A measuring machine of about 810 kg stands on a welded steel stand with four corner posts. Design the post.

- Heights are from the floor. A 94 × 94 × 20 mm plate with an M20 thread through its middle is welded to each end: the lower one has its top face at 68 mm, the upper one its underside at 591 mm.
- Two rails meet each of two adjacent faces: one 60 wide × 140 high with its top at 591, one 60 wide × 100 high with its top at 170. They lie 15 mm in from the post's outer faces and are welded all round.
- On the same two faces, between the rails, a steel strip 5 mm thick and 250 mm high is welded on by its edge.
- On an uneven floor two diagonal posts may carry everything, about 4 kN each.
- Indoor use, visible from outside.
- 480 a year.

The length is set by the two plates: 591 − 68 = 523 mm. What remains is the section.

Strength hardly matters. A 100 × 100 × 6 mm square tube has about 2,160 mm² of steel, so 4 kN gives under 2 MPa. The welds decide instead. A 100 mm face takes a 60 mm rail set in 15 mm and leaves 25 mm on the other side, room for a fillet on both edges. At the ends, the 94 mm plate covers half of the 6 mm wall and leaves a 3 mm ledge outside for its weld. With a 3 mm wall the plate would have nothing to sit on.

Mild steel S235 welds without preparation. The post is sawn square from stock tube, with no holes, and is powder coated after the frame is welded. The threaded holes in the plates vent it during both.

The model, in build123d:

```python
"""Stand post."""

import math
from build123d import *

CUT = Mode.SUBTRACT
POST = 100
POST_WALL = 6
POST_Z = (68, 591)


def pair(half, middle=0):
    return (middle - half, middle + half)


def outline(corners):
    """A sketch through corners (u, v), or (u, v, radius) for a rounded one."""
    with BuildSketch() as sketch:
        with BuildLine():
            Polyline(*[c[:2] for c in corners], close=True)
        make_face()
        for r in sorted({c[2] for c in corners if c[2:] and c[2]}):
            fillet([v for v in sketch.vertices() if any(c[2:] == (r,) and math.dist(c[:2], (v.X, v.Y)) < 1e-4 for c in corners)], r)
    return sketch.sketch


def oblong(u, v, r=0):
    return [(u[0], v[0], r), (u[1], v[0], r), (u[1], v[1], r), (u[0], v[1], r)]


def prism(axis, corners, span, mode=Mode.ADD):
    """An outline extruded over span along X (corners are y, z), Y (x, z) or Z (x, y)."""
    plane = {"X": Plane.YZ.offset(min(span)), "Y": Plane.XZ.offset(-max(span)), "Z": Plane.XY.offset(min(span))}[axis]
    extrude(plane * outline(corners), abs(span[1] - span[0]), dir=plane.z_dir, mode=mode)


def tube(axis, u, v, wall, span, r):
    prism(axis, oblong(u, v, r), span)
    prism(axis, oblong((u[0] + wall, u[1] - wall), (v[0] + wall, v[1] - wall), max(r - wall, 0)), span, CUT)


with BuildPart() as piece:
    tube("Z", pair(POST / 2), pair(POST / 2), POST_WALL, POST_Z, 2 * POST_WALL)

result = piece.part
```
